The upper body of a table tennis launcher swings 12.8° each way on this fixed plate, which locks on a base neck 158 mm across. Heights are from the plate's underside, radii and angles about the pivot.

From below come four hooks, 10 mm wide and 2 mm thick, with 2 mm outward barbs and inner faces at radius 70.5; they enter at 58° and every 90° on, then turn 10°. Above, the body's flat floor lies at 14 mm, and its shell comes down to 6 mm over the plate's edge. Its 8 mm spigot ends at 4.5 mm and takes an 11 mm washer and a screw. The floor brings 11 N on to three 11 mm rollers with 3 mm axles, at radius 54. A scissor spring, 20 mm inside, lies round the pivot; its legs, the lower one rising outwards, must be held 5.4 mm apart at radius 62, at 90°. Between them runs the body's 5 mm crank pin, which circles at 10 mm round an axis at radius 45 and reaches down to 3 mm. Floor lugs at 0° and 180°, 14° wide at radius 64, reach down to 5 mm and must stop a 3 N·m twist at 13 to 14°. Indoors; 30,000 a year.

One ABS moulding can carry every one of these interfaces if all of them draw upwards, so I make a 2 mm tray with a 5 mm rim, parted at its underside. Only the 14 mm pocket for washer and screw head is cored from below.

The pivot sleeve has an 8.3 mm bore. Each roller gets two fork walls with 3.25 mm slots open at the top: rollers drop in, and the floor above keeps them there. The spring's legs close on a post 5.4 mm wide, with 0.19 / 0.062 = 3 N if the spring is wound to 0.19 N·m. The post reaches 12 mm, 2 mm short of the floor, so lifted legs stay on it. Two lands carry the rising lower leg, and a ramp leads it back on to the outer one.

Four curved lugs stop the twist, with two in contact at a time at 3 / 0.064 / 2 = 23 N each. They meet at 13.6°. Two of the tray's six ribs stand at 58° and 122° for the crank pin's sake: at an even 60° and 120°, with the crank at its worst place, the pin would strike one of them first, at 13.2°, and pin and rib would overlap by 0.3 mm at the stop. As they stand, the pin has 1.2 mm of room there. The hook slots are wide at the entry, then narrow, with a 0.6 mm pip to click past.

The part in FreeCAD (millimetres):

```python
"""Sweep plate. The pale tray that locks on the base horn."""

import math
import FreeCAD as App
import Part
from FreeCAD import Vector

WALL = 2
DRAFT = 0.7
PLAY = 0.3
ROOT_R = 0.5  # in inside corners, and on the rim's top edges
NECK_R = 79
HOOK_R = 70.5
HOOK_T = 2
BARB = 2
SLOT_HALF = 5  # half the angle of a slot's wide part
TWIST = 10
PLATE_ENTRY = 58
DETENT, DETENT_ROOM = 0.6, 0.8  # the pip's height, and the room that a hook has to spring past it
PLATE_H = 5
FLOOR_Z = 14
CRANK_Y, CRANK_THROW, CRANK_PIN_D = 45, 10, 5  # swings the core 12.8 degrees each way
SWING = math.degrees(math.asin(CRANK_THROW / CRANK_Y))
PLATE_RIB_H = 1.5
SPRING_WIRE = 1.5
SPRING_R = 10.75
SPRING_POST_Y = 62
SPRING_RISE = 4  # degrees; the lower leg climbs to the upper one's level, so that the pin keeps it when the core rocks on its pivot
SPRING_POST_TOP, SPRING_LAND, SPRING_RAMP = 12, 1.4, 12  # the post keeps the legs when they lift with the pin
SPRING_LEG_X = (CRANK_PIN_D + 0.2 + SPRING_WIRE) / 2
SPRING_BITE = 0.1  # each leg is drawn this far into the post that it pinches
SPRING_Z = WALL + PLATE_RIB_H + SPRING_WIRE / 2 + 0.08  # the start of the coil; the lower leg climbs from there
STOP_R, STOP_SPAN, STOP_GAP = (62.8, 65.2), 14, 0.6  # when the base is twisted on, the spring gives until these lugs meet, just beyond the swing
STOP_Z = (5, 10)
SPIGOT_D, HUB_Z, HUB_TOP, HUB_ROOM_D = 8, 5, 10, 14
ROLLER_D, ROLLER_W, AXLE_D, AXLE_L = 11, 5, 3, 12
ROLLER_R, ROLLER_ANGLES = 54, (30, 150, 270)
ROLLER_Z = FLOOR_Z - ROLLER_D / 2


def polar(r, angle, z=0):
    return Vector(r * math.cos(math.radians(angle)), r * math.sin(math.radians(angle)), z)


def turned(shape, angle):
    return shape.rotated(Vector(0, 0, 0), Vector(0, 0, 1), angle)


def lean(length):
    """How far a drafted face leans in over this length."""
    return length * math.tan(math.radians(DRAFT))


def rounded_profile(points, is_round):
    """A face through the points, with ROOT_R in the chosen corners; the first point stays sharp."""
    closed = points + points[:1]
    edges, last = [], points[0]
    for before, corner, after in zip(closed, closed[1:], closed[2:]):
        if is_round(corner):
            a, b = (before - corner).normalize(), (after - corner).normalize()
            half = a.getAngle(b) / 2
            reach = ROOT_R / math.tan(half)
            middle = corner + (a + b).normalize() * (ROOT_R / math.sin(half) - ROOT_R)
            edges.append(Part.makeLine(last, corner + a * reach))
            last = corner + b * reach
            edges.append(Part.Arc(corner + a * reach, middle, last).toShape())
        else:
            edges.append(Part.makeLine(last, corner))
            last = corner
    edges.append(Part.makeLine(last, points[0]))
    return Part.Face(Part.Wire(edges))


def rectangle(at, size, z):
    """A level rectangle, centred on a point."""
    x, y = size[0] / 2, size[1] / 2
    corners = [Vector(at[0] + i * x, at[1] + j * y, z) for i, j in ((-1, -1), (1, -1), (1, 1), (-1, 1))]
    return Part.makePolygon(corners + corners[:1])


def rib(at, size, height):
    """A drafted block that stands on the tray."""
    sections = [rectangle(at, [side - 2 * lean(z) for side in size], WALL + z) for z in (0, height)]
    return Part.makeLoft(sections, True, True)


def sector(inner, outer, start, end, z=0):
    """The outline of part of a ring, between two angles."""
    middle = (start + end) / 2
    return Part.Wire([
        Part.Arc(polar(inner, start, z), polar(inner, middle, z), polar(inner, end, z)).toShape(),
        Part.makeLine(polar(inner, end, z), polar(outer, end, z)),
        Part.Arc(polar(outer, end, z), polar(outer, middle, z), polar(outer, start, z)).toShape(),
        Part.makeLine(polar(outer, start, z), polar(inner, start, z)),
    ])


def stop_lug(angle, root, tip):
    """One of the curved lugs that limit the core's turn on the plate."""
    sections = []
    for z in (root, tip):
        inset = lean(abs(z - root))
        half = STOP_SPAN / 2 - math.degrees(inset / STOP_R[0])
        sections.append(sector(STOP_R[0] + inset, STOP_R[1] - inset, angle - half, angle + half, z))
    return Part.makeLoft(sections, True, True)


def lock_slots(entry, way):
    """Four slots for a horn's hooks: wide where they enter, then narrow, with a pip that the hook clicks past."""
    inner, narrow, wide = HOOK_R - PLAY, HOOK_R + HOOK_T + DETENT_ROOM, HOOK_R + HOOK_T + BARB + 2 * PLAY
    locked = entry + way * TWIST
    up = Vector(0, 0, WALL)
    slots = []
    for turn in range(0, 360, 90):
        mouth = Part.Face(sector(inner, wide, turn + entry - SLOT_HALF, turn + entry + SLOT_HALF)).extrude(up)
        track = Part.Face(sector(inner, narrow, *sorted((turn + entry, turn + locked + way * (SLOT_HALF - 0.5))))).extrude(up)
        pip = Part.makeCylinder(1, WALL, polar(inner + DETENT - 1, turn + locked - way * SLOT_HALF))
        slots.append(mouth.fuse(track).removeSplitter().cut(pip))
    return slots


def land_height(y):
    """A land for the sweep spring's rising leg, which bears on its inner edge."""
    return PLATE_RIB_H + (y - SPRING_LAND / 2 - SPRING_R) * math.tan(math.radians(SPRING_RISE))


room, hub, sleeve = HUB_ROOM_D / 2, HUB_ROOM_D / 2 + WALL, (SPIGOT_D + PLAY) / 2
section = [Vector(x, 0, z) for x, z in (
    (room, 0), (NECK_R, 0), (NECK_R - lean(PLATE_H), PLATE_H), (NECK_R - WALL + lean(PLATE_H), PLATE_H), (NECK_R - WALL, WALL),
    (hub, WALL), (hub - lean(HUB_Z), HUB_Z + WALL), (sleeve + WALL, HUB_Z + WALL), (sleeve + WALL - 0.1, HUB_TOP),
    (sleeve + 0.5, HUB_TOP), (sleeve, HUB_TOP - 0.5), (sleeve, HUB_Z), (room - lean(HUB_Z), HUB_Z))]
face = rounded_profile(section, lambda v: v.z in (WALL, HUB_Z) and v.x > room - 1)
plate = face.revolve(Vector(0, 0, 0), Vector(0, 0, 1), 360)

added, removed = [], []
start, end = hub - 1, HOOK_R - 2
for angle in (0, 58, 122, 180, 240, 300):  # the second and third clear the crank pin when the core is twisted to its stop
    added.append(turned(rib(((start + end) / 2, 0), (end - start, 1.2), PLATE_RIB_H), angle))
grip = 2 * (SPRING_LEG_X + SPRING_BITE) - SPRING_WIRE
added.append(rib((0, SPRING_POST_Y), (grip + 2 * lean(SPRING_Z), 2.4), SPRING_POST_TOP - WALL))  # the sweep spring's legs close on this post
knee_y = SPRING_R + SPRING_LEG_X + 1
added.append(rib((SPRING_LEG_X, knee_y), (4, SPRING_LAND), land_height(knee_y)))  # and the lower one lies on two lands
ramp = []
for z, reach in ((0, SPRING_RAMP), (land_height(SPRING_POST_Y), SPRING_LEG_X + 1)):  # a ramp leads it back on to the outer
    ramp.append(rectangle((reach / 2, SPRING_POST_Y), (reach, SPRING_LAND - 2 * lean(z)), WALL + z))
added.append(Part.makeLoft(ramp, True))

axle_r, axle_x = (AXLE_D + 0.25) / 2, ROLLER_R - AXLE_L / 2
left, right = Vector(axle_x, -axle_r, ROLLER_Z), Vector(axle_x, axle_r, ROLLER_Z)
rise = Vector(0, 0, AXLE_D)
notch = Part.Face(Part.Wire([
    Part.makeLine(left + rise, left),
    Part.Arc(left, Vector(axle_x, 0, ROLLER_Z - axle_r), right).toShape(),
    Part.makeLine(right, right + rise),
    Part.makeLine(right + rise, left + rise),
])).extrude(Vector(AXLE_L, 0, 0))
for angle in ROLLER_ANGLES:  # forks for the rollers' axles
    for side in (-1, 1):
        fork = rib((ROLLER_R + side * (ROLLER_W / 2 + PLAY + WALL / 2), 0), (WALL, 8), ROLLER_Z + AXLE_D - 0.5 - WALL)
        added.append(turned(fork, angle))
    removed.append(turned(notch, angle))
for middle in (turn + side * (STOP_SPAN + SWING + STOP_GAP) for turn in (0, 180) for side in (-1, 1)):
    added.append(stop_lug(middle, WALL, STOP_Z[1]))
removed += lock_slots(PLATE_ENTRY, 1)

plate = plate.multiFuse(added).removeSplitter()
result = plate.cut(removed).removeSplitter()
Part.show(result)
```
